Behind the headrest of a wheelchair carrier, this piece joins the steel back plate to a bracket on the column's head, so that the headrest can be tilted and set in height by hand. The bracket is 44 mm wide over its two cheeks, whose slots take an M8 cross bolt with a star knob. The bolt's axis lies 24 mm behind the back plate's rear face. The bracket's front edges come to 11 mm from that face, and the column's head is 45 mm behind it. A resting head pushes with 33 N; allow 100 N for jolts. Indoor use, 400 a year.

The piece must straddle the bracket and be squeezed against it by the knob. A U of 3 mm DC01, laser-cut and folded, does this. It is 44.5 mm wide inside, 0.5 mm more than the bracket, to leave room for paint. The bracket is painted too, and at just the bracket's width four coats of about 0.07 mm would make the U some 0.3 mm too tight to slide on and be set by hand. The 44.5 mm leaves about 0.2 mm of play, and the ears need only bend a little to clamp.

The ears reach 37 mm back from the plate. That leaves 13 mm behind the bolt's centre for the edge of the 9 mm hole, and 8 mm to the column's head. The U's base is 3 mm thick and stays 8 mm clear of the bracket's front edges, so the headrest can tilt.

At 40 mm high, the base gives a long weld on the back plate. The clevis is tumbled, welded on and painted together with the plate.

The part in FreeCAD (millimetres):

```python
"""Headrest clevis.

y runs backward and z up the column; the back plate's rear face is at y = 24, and the bolt's axis at z = 0.
"""

import FreeCAD as App
import Part
from FreeCAD import Vector

CLEAR = {3: 3.4, 4: 4.5, 5: 5.5, 6: 6.6, 8: 9.0, 12: 13.0}
REST_BACK = 24
REST_BOLT_Y = 48
CLEVIS_W = 44  # over the bracket's cheeks
CLEVIS_PLAY = 0.5  # room for the paint on both pieces
CLEVIS_T = 3


def rounded_block(half, start, back, r, z):
    """A block from y = start to back, its two upright edges at start rounded."""
    block = Part.makeBox(2 * half, back - start, z[1] - z[0], Vector(-half, start, z[0]))
    middle = (z[0] + z[1]) / 2
    corners = [e for e in block.Edges
               if abs(e.CenterOfMass.y - start) < 1e-4 and abs(e.CenterOfMass.z - middle) < 1e-4]
    return block.makeFillet(r, corners)


half, t, back = (CLEVIS_W + CLEVIS_PLAY) / 2 + CLEVIS_T, CLEVIS_T, REST_BOLT_Y + 13
outside = rounded_block(half, REST_BACK, back, 2 * t, (-20, 20))
inside = rounded_block(half - t, REST_BACK + t, back, t, (-20, 20))
bolt = Part.makeCylinder(CLEAR[8] / 2, 2 * half, Vector(-half, REST_BOLT_Y, 0), Vector(1, 0, 0))
clevis = outside.cut(inside).cut(bolt)

result = clevis
Part.show(result)
```
